- Joins a twin-cylinder block to a rotary module, guides two rods at the rear and passes air to the module.
- Datum: the face on the block, midway between the rods; x runs toward the module, z up.
- Rods: 8 mm, at y ±13.5. Each needs a 10 x 6 mm bush, as far forward as possible, and an 8 x 12 x 2.55 mm lip seal against the module's 8 bar.
- Pistons: 24.7 mm rims reach x 1.3. They are hollow from behind, 15.5 mm across, with a circlip inside that comes to x -6.2. The rooms behind them must breathe.
- Module: two 22 mm bores on the rod axes, each sealed by a 22 x 1.5 mm O-ring and fed by its own M5 port from below.
- Screws: four M4 at y ±23.5, z ±12; two M3 x 12 at y 0, z ±12, into the block.
- Dowels: 3 mm, at y ±13.5, z 15.7, 4 mm proud of the block.
- Outline: 56 mm wide, z -16.5 to 19, at most 13 mm from the block to the module.
- Yearly need: 200.

The bushes want to sit far forward, and the hollow pistons leave room for it. Two 14 mm bosses stand 5.5 mm out of the face and reach into them. That clears the 15.5 mm hollow by 0.75 mm all round and the circlip by 0.7 mm. Round each boss a recess of 25.4 mm, 1.6 mm deep, takes the piston rim with 0.3 mm to spare.

The plate is 11.3 mm thick. Less its chamfers, the underside is flat for 10.7 mm, enough for an M5 fitting of 8 mm across flats. Each port opens into a 19 mm air room on the module side.

The rod seal sits in a closed groove behind a 1 mm lip, so it needs no retainer. Two grooves, 2.4 mm wide and 1 mm deep, vent the piston rooms to the underside, so the face on the block needs no gasket.

It is milled from 6061-T6 flat bar and anodised. Dowel holes and bush seats are cut in one set-up, which lines the bushes up with the bores.

The model, in FreeCAD:

```python
"""Cover."""

import math

import FreeCAD as App
import Part
from FreeCAD import Vector

WIDTH = 56
HEIGHT = 35.5
AXIS_Z = 16.5
ROD_PITCH = 27
ROD_YS = (-ROD_PITCH / 2, ROD_PITCH / 2)
EDGE = 0.3
DRILL_POINT = 140
COARSE = {2.5: 0.45, 3: 0.5, 4: 0.7, 5: 0.8, 8: 1.25}  # ISO 261 pitches
HOST_PINION_R = 9.4
HOST_SWING, SETTING_ANGLE = 190, 20
HALF_SWING = round(math.radians(HOST_SWING / 2) * HOST_PINION_R, 1)
SETTING = round(math.radians(SETTING_ANGLE) * HOST_PINION_R, 1)  # one rod goes in by this much, the other out
RACK_CLEARANCE = 1  # so the host ends its swing on its own stop
STROKE = HALF_SWING + 2 * SETTING + RACK_CLEARANCE
OVERRUN = 0.3  # between the leading piston and the cover, at full setting
GAP = 13
RETREAT = STROKE - GAP
ROD_CLEAR_D = 8.4
BUSH_D = 10
BUSH_L = 6
REAR_SEAL_D, SEAL_ROOM = 12, 2.8
RING_GLAND = 1.2
RING_GROOVE_W = 1.9
BODY_L = 49.2
BORE_DEPTH = 29.7
HOME_DEPTH = 1
PORT_M, PORT_THREAD_L, PORT_DRILL_L = 5, 5.5, 8.5  # ISO 16030 M5 air ports, which seal on the open face
BOLT_PITCH_Y, BOLT_PITCH_Z = 47, 24
BOLT_SPOTS = [(y * BOLT_PITCH_Y / 2, z * BOLT_PITCH_Z / 2) for y, z in ((-1, -1), (1, -1), (1, 1), (-1, 1))]
BOLT_HOLE_D = 4.3
COVER_SCREW_ZS = (-BOLT_PITCH_Z / 2, BOLT_PITCH_Z / 2)
COVER_HOLE_D, COVER_SINK_D, COVER_SINK_DEPTH = 3.4, 6, 4.5
COVER_T = 11.3
DOWEL_D = 3
DOWEL_Z = 15.7
DOWEL_PLAY = 0.02
DOWEL_ROOM = 5
DOWEL_DRILL_D, DOWEL_DRILL_L = 2.8, 6
BOSS_D, BOSS_L = 14, 5.5
RIM_ROOM_D = 25.4  # takes the rim of the leading piston
REAR_SEAL_X = 1.3
VENT_W, VENT_DEPTH, VENT_YS = 2.4, 1, (-3.7, 3.7)
SEAL_LIP_D, AIR_ROOM_D, AIR_ROOM_DEPTH = 9.5, 19, 6.2
HOST_GROOVE_D = 22.2
RIM_L = 1.5
COLLAR_L = 1.2
PISTON_L = COLLAR_L + SEAL_ROOM + RIM_L
PISTON_X = BODY_L - BORE_DEPTH - HOME_DEPTH + RETREAT
RIM_ROOM_DEPTH = PISTON_X + PISTON_L + GAP + SETTING + OVERRUN - BODY_L
FRONT = Vector(-1, 0, 0)
REAR = Vector(1, 0, 0)
DOWN = Vector(0, 0, -1)


def core_d(m):
    """Tap drill of a coarse thread."""
    return round(m - COARSE[m], 2 if m < 3 else 1)


def point_l(d):
    """Length of a drill's point."""
    return d / 2 / math.tan(math.radians(DRILL_POINT / 2))


def hole(point, way, d, depth):
    """Cutter that sinks into a face that looks that way."""
    return Part.makeCylinder(d / 2, depth, point, way * -1)


def chamfered_hole(point, way, d, depth, lead=EDGE, cone=90):
    lead_l = lead / math.tan(math.radians(cone / 2))
    mouth = Part.makeCone(d / 2 + lead, d / 2, lead_l, point, way * -1)
    return hole(point, way, d, depth).fuse(mouth)


def drilled_hole(point, way, d, depth):
    tip = Part.makeCone(d / 2, 0, point_l(d), point - way * depth, way * -1)
    return hole(point, way, d, depth).fuse(tip)


cover = Part.makeBox(COVER_T, WIDTH, HEIGHT, Vector(0, -WIDTH / 2, -AXIS_Z))
cover = cover.makeChamfer(EDGE, [e for e in cover.Edges if e.BoundBox.XLength > COVER_T / 2])
end_edges = [e for e in cover.Edges if e.BoundBox.XLength < COVER_T / 2]
cover = cover.makeChamfer(EDGE, end_edges)

# Rooms for the pistons' rims, round the bosses for the rear bushes
cover = cover.cut([hole(Vector(0, y, 0), FRONT, RIM_ROOM_D, RIM_ROOM_DEPTH) for y in ROD_YS])
bosses = [Part.makeCylinder(BOSS_D / 2, BOSS_L + RIM_ROOM_DEPTH, Vector(-BOSS_L, y, 0), REAR) for y in ROD_YS]
cover = cover.fuse(bosses).removeSplitter()
cuts = []
for y in ROD_YS:
    boss_end = Vector(-BOSS_L, y, 0)
    cuts.append(chamfered_hole(boss_end, FRONT, BUSH_D, BUSH_L))
    cuts.append(hole(boss_end, FRONT, ROD_CLEAR_D, BOSS_L + COVER_T))
    dowel = Vector(0, y, DOWEL_Z)
    cuts.append(drilled_hole(dowel, FRONT, DOWEL_DRILL_D, DOWEL_DRILL_L))
    cuts.append(chamfered_hole(dowel, FRONT, DOWEL_D + DOWEL_PLAY, DOWEL_ROOM))
cover = cover.cut(cuts)

# The rooms behind the pistons breathe to the underside, so this face needs no seal
cover = cover.cut([Part.makeBox(VENT_DEPTH, VENT_W, AXIS_Z, Vector(0, y - VENT_W / 2, -AXIS_Z)) for y in VENT_YS])

# The cover takes the place of the host's own, so it has a port for each of the host's bores
cuts = []
for y in ROD_YS:
    port = Vector(COVER_T / 2, y, -AXIS_Z)
    cuts.append(drilled_hole(port, DOWN, core_d(PORT_M), PORT_DRILL_L))
    cuts.append(chamfered_hole(port, DOWN, PORT_M, PORT_THREAD_L))
cover = cover.cut(cuts)

# Host face: rod seal grooves, air rooms and O-ring grooves
cuts = []
for y in ROD_YS:
    cuts.append(Part.makeCylinder(REAR_SEAL_D / 2, SEAL_ROOM, Vector(REAR_SEAL_X, y, 0), REAR))
    face = Vector(COVER_T, y, 0)
    cuts.append(chamfered_hole(face, REAR, AIR_ROOM_D, AIR_ROOM_DEPTH))
    cuts.append(chamfered_hole(face - REAR * AIR_ROOM_DEPTH, REAR, SEAL_LIP_D, SEAL_ROOM))
    groove = hole(face, REAR, HOST_GROOVE_D + 2 * RING_GROOVE_W, RING_GLAND)
    cuts.append(groove.cut(hole(face, REAR, HOST_GROOVE_D, RING_GLAND)))
cover = cover.cut(cuts)

# Screw holes
cuts = [hole(Vector(COVER_T, y, z), REAR, BOLT_HOLE_D, COVER_T) for y, z in BOLT_SPOTS]
for z in COVER_SCREW_ZS:
    cuts.append(hole(Vector(COVER_T, 0, z), REAR, COVER_HOLE_D, COVER_T))
    cuts.append(hole(Vector(COVER_T, 0, z), REAR, COVER_SINK_D, COVER_SINK_DEPTH))
cover = cover.cut(cuts)

result = cover.removeSplitter()
Part.show(result)
```
